- Sits between a coil spring and the screw that preloads it. Needed: 800 a year, two in each robot.
- Heights are from the spring's lower end.
- Spring: 32 mm outside, 22 inside, 88 long when free and 70 when fitted.
- Screw: M12, from above on the same axis, its tip at height 78 when set. It turns against this part.
- The bracket that holds the screw has its underside at 106. Spring and cap go in from the side, with the spring free and the screw out.
- Force: 720 N at rest, about 830 N at most.
- Dry, dusty indoor air.

With the spring free there are 106 - 88 = 18 mm below the bracket, and the cap has to slide in through that gap. Its full height is therefore 17 mm: a disc of 11 and a spigot of 6.

The spigot is 21 mm across and chamfered, so it drops into the 22 mm spring and centres it. The disc matches the spring's 32 mm outside and covers the whole end coil. A socket in the top, 13 mm wide and 3 deep, keeps the M12 tip on the axis while it turns.

Every surface is round about one axis, so the cap is turned from S235 bar and zinc plated.

CAD program (CadQuery, mm):

```python
"""Spring cap.

z = 0 is the disc's underside, which lies on the fitted spring at height 70.
SPRING_Z and SPRING_BRACKET_TOP are heights above the floor; the spring's lower end stands at 61 there.
"""

import cadquery as cq

SPRING_Z = 61
SPRING_D = 32
SPRING_L = 70
SPRING_BRACKET_TOP = 179
SPRING_CAP_T, SPRING_SPIGOT, SPRING_SCREW_L = 11, (21, 6), 40

SPRING_SOCKET = (13, SPRING_Z + SPRING_L + SPRING_CAP_T + SPRING_SCREW_L - SPRING_BRACKET_TOP)  # for the screw's tip

spigot_d, spigot_l = SPRING_SPIGOT
cap = (
    cq.Workplane("XY")
    .circle(SPRING_D / 2)
    .extrude(SPRING_CAP_T)
    .faces("<Z")
    .workplane()
    .circle(spigot_d / 2)
    .extrude(spigot_l)
    .faces("<Z")
    .edges()
    .chamfer(1)
    .faces(">Z")
    .workplane()
    .hole(*SPRING_SOCKET)
)

result = cap
```
